Two uprights hold an antenna bar above the deck of a field rover, one at each end. Heights count from the top of the rail on which the upright stands.

- Foot: the rail's top face is 30 mm wide with an 8.2 mm slot along it. An M8 screw comes up through the slot, its head held inside, and reaches 18 mm above the rail.
- Head: the antenna bar is 30 mm square and is held by the same kind of screw, pointing down.
- A laptop's keyboard lies at 43 mm. Hands need at least 85 mm between it and the bar's underside, and the bar's top may not stand above 190 mm.
- One upright carries a 35 g sensor on two M6 screws, 60 mm apart, one above the other; its height must be adjustable.
- Lifting the rover by the bar pulls one upright with 405 N.
- Rain and sun. Four a year.

Hands and the height limit leave a length between 128 and 160 mm; 140 gives 97 mm over the keyboard and puts the bar's top at 170.

I saw it from 30 x 30 slotted profile in 6063-T6. Its foot covers the rail's full width, and its slots let the sensor slide up and down on M6 slot nuts. The profile's core bore is the tapping size for M8, so each end needs only a thread, 22 mm deep for the 18 mm of screw that enters it. No plates or brackets are wanted at either joint.

The lift is a light load. 405 N on an M8 screw's stress area of 36.6 mm² is 11 MPa, and the profile itself sees less. The outside is anodised, with the threads masked so that they keep their size.

The part in CadQuery (millimetres):

```python
"""Post. It stands along z, and z = 0 is its middle, 70 above the rail's top."""

import cadquery as cq

CORE = {4: 3.3, 6: 5, 8: 6.8}  # tap drills
PROFILE, PROFILE_R, CORNER_HOLE, CORNER_PITCH = 30, 2, 4.2, 23.2
SLOT, SLOT_LIP, SLOT_ROOM, SLOT_SHOULDER, SLOT_DEPTH, SLOT_FLOOR = 8.2, 2, 16.5, 5, 9, 8.5
END_THREAD = 22
POST_L = 140


def slot_outline():
    """One T-slot, open toward +y."""
    face = PROFILE / 2
    right = [(SLOT / 2, face), (SLOT / 2, face - SLOT_LIP), (SLOT_ROOM / 2, face - SLOT_LIP), (SLOT_ROOM / 2, face - SLOT_SHOULDER), (SLOT_FLOOR / 2, face - SLOT_DEPTH)]
    return [(-x, y) for x, y in right] + right[::-1]


length = POST_L

rail = cq.Workplane("XY").box(PROFILE, PROFILE, length).edges("|Z").fillet(PROFILE_R)

slot = cq.Workplane("XY").polyline(slot_outline()).close().extrude(length / 2, both=True)
for i in range(4):
    rail = rail.cut(slot.rotate((0, 0, 0), (0, 0, 1), 90 * i))

rail = (
    rail.faces(">Z").workplane(origin=(0, 0, 0))
    .hole(CORE[8])
    .faces(">Z").workplane(origin=(0, 0, 0))
    .rarray(CORNER_PITCH, CORNER_PITCH, 2, 2)
    .hole(CORNER_HOLE)
)

for end in (">Z", "<Z"):
    rail = rail.faces(end).workplane(origin=(0, 0, 0)).hole(8, END_THREAD)

result = rail
```
